The indicator lamp in a small relay takes its supply from the coil's own wire. On the left of the coil bobbin, this part joins that wire to two component leads. Measure from the flange's edge (outward), its underside (up) and the middle of the tag's slot.

- Slot under the flange: 5.36 mm wide, 0.9 mm deep, 0.4 mm high.
- From 3.5 mm before the slot's middle toward the front, the flange is cut back 0.9 mm.
- The 0.067 mm wire arrives from the socket side and is wrapped on and soldered.
- LED and diode leads, both 0.5 mm thick, are pushed in from the front after winding. They lie one above the other, 0.24 and 0.75 mm up, about 1.1 mm outward, and end 1.7 mm before the slot's middle. They are soldered.
- The leads must not be pressed against the taped winding. It is 14.6 mm across, its axis 7.3 mm inward and 0.6 mm toward the socket, and starts 0.9 mm up.
- While the coil is wound, nothing may stand in the wire's way.
- The cover's wall is 2.1 mm outward. Current: 2.2 mA, for an instant 20 mA at switch-off.
- Make 2,000,000 a year.

Three conductors meet here at different times: the wire after winding, the two leads later. One stamping of 0.4 mm half-hard copper takes them all. It is pressed in flat, below the winding room, and folded up once the coil is wound. At 2.2 mA, or 20 mA for an instant, its sections follow from handling, not from current.

The tang is 5.2 mm wide, with barbs that bite 0.04 mm into each side of the slot.

For the fine wire there is an upright post, 0.6 mm wide. For the leads there is a lug, 1.9 mm wide, which rises outside them and curls back over the top. It holds both in place for soldering, and its outer face stays 1.8 mm from the flange, inside the cover.

A lead knocked inward could rub through the coil's tape. A heel, 0.9 mm wide, is therefore folded up between leads and winding. It stands about 0.6 mm clear of the tape, and a lead that is pushed in meets the heel first.

CAD program (OpenSCAD, mm):

```openscad
// Left lamp tag.
// Origin: at the flange's edge and the slot's middle, but at half the strip's thickness,
// 0.2 mm below the flange's underside. Outward is -X, toward the socket +Y, up +Z.

$fn = 96;

TOOTH = 0.12;
TAG_T = 0.4;
TAG_R = 0.4;
TANG_W = 5.2;
TANG_L = 0.9;
FOLD = 0.6;
WRAP_X = 1.45;
WRAP_W = 0.6;
LAMP_POST = -0.5;
CURL_X = 1.6;
CURL_Y = -3.6;
CURL_W = 1.9;
HEEL_W = 0.9;
CORNER_R = 0.2;
BEND_STEPS = 32;
eps = 0.01;

// the fingers start a little inside the foot
POST_PATH = [[FOLD - eps, 0], [1.05, 0], [WRAP_X, 1.1], [WRAP_X, 3.9]];
CURL_PATH = [[FOLD - eps, 0], [CURL_X, 0], [CURL_X, 1.2], [0.75, 1.9], [1.15, 3]];
HEEL_PATH = [[CURL_Y, 0], [CURL_Y - 0.65, 0], [CURL_Y - 0.65, 1.5], [CURL_Y + 0.6, 1.5]];

function heading(a, b) = atan2(b.y - a.y, b.x - a.x);

function left(angle) = [-sin(angle), cos(angle)];

// The points of a bend at corner p, from heading a to heading b, d to the left of the middle line.
function bend(p, a, b, d) =
    let (r = TAG_R + TAG_T / 2,
         side = sign(b - a),
         centre = p + side * r / cos((b - a) / 2) * left((a + b) / 2))
    [for (i = [0:BEND_STEPS]) centre + (d - side * r) * left(a + (b - a) * i / BEND_STEPS)];

// A path with its corners bent, d to the left of the middle line.
function beside(path, d) =
    let (n = len(path))
    [
        path[0] + d * left(heading(path[0], path[1])),
        for (i = [1:n - 2])
            each bend(path[i], heading(path[i - 1], path[i]), heading(path[i], path[i + 1]), d),
        path[n - 1] + d * left(heading(path[n - 2], path[n - 1]))
    ];

function reversed(points) = [for (i = [len(points) - 1:-1:0]) points[i]];

// What stays flat of a tag.
module tag_foot() {
    mirror([1, -1, 0])
        linear_extrude(TAG_T, center = true) {
            offset(r = CORNER_R) offset(delta = -CORNER_R)
                translate([-TANG_W / 2, -TANG_L])
                    square([TANG_W, TANG_L + FOLD]);
            // its barbs cut into the bobbin
            for (side = [0, 1])
                mirror([side, 0])
                    polygon([
                        [TANG_W / 2 - TOOTH, -0.55],
                        [TANG_W / 2, -0.55],
                        [TANG_W / 2 + TOOTH, -0.2],
                        [TANG_W / 2, -0.15],
                        [TANG_W / 2 - TOOTH, -0.15]
                    ]);
            // the root of the lug and the heel
            translate([CURL_Y - eps, 0])
                square([-CURL_Y + eps, FOLD]);
        }
}

// A finger of a tag, folded along its path.
module folded(width, path) {
    tip = path[len(path) - 1];
    difference() {
        linear_extrude(width, center = true)
            polygon(concat(beside(path, -TAG_T / 2), reversed(beside(path, TAG_T / 2))));
        translate([tip.x, tip.y, 0])
            rotate([0, 0, heading(path[len(path) - 2], tip)])
                for (side = [0, 1])
                    mirror([0, 0, side])
                        translate([-CORNER_R, 0, width / 2 - CORNER_R])
                            rotate([90, 0, 0])
                                linear_extrude(TAG_T + 2 * eps, center = true)
                                    difference() {
                                        square(CORNER_R + eps);
                                        circle(CORNER_R);
                                    }
    }
}

// Places a profile upright at y.
module across(y) {
    translate([0, y, 0]) rotate([90, 0, 0]) children();
}

module right_lamp_tag() {
    union() {
        tag_foot();
        across(LAMP_POST) folded(WRAP_W, POST_PATH);
        // the lug is folded over the LED's and the diode's leads, and its tip flares
        across(CURL_Y + CURL_W / 2) folded(CURL_W, CURL_PATH);
        // the heel keeps the leads off the winding
        translate([FOLD - HEEL_W / 2, 0, 0])
            rotate([90, 0, 90])
                folded(HEEL_W, HEEL_PATH);
    }
}

mirror([1, 0, 0]) right_lamp_tag();
```
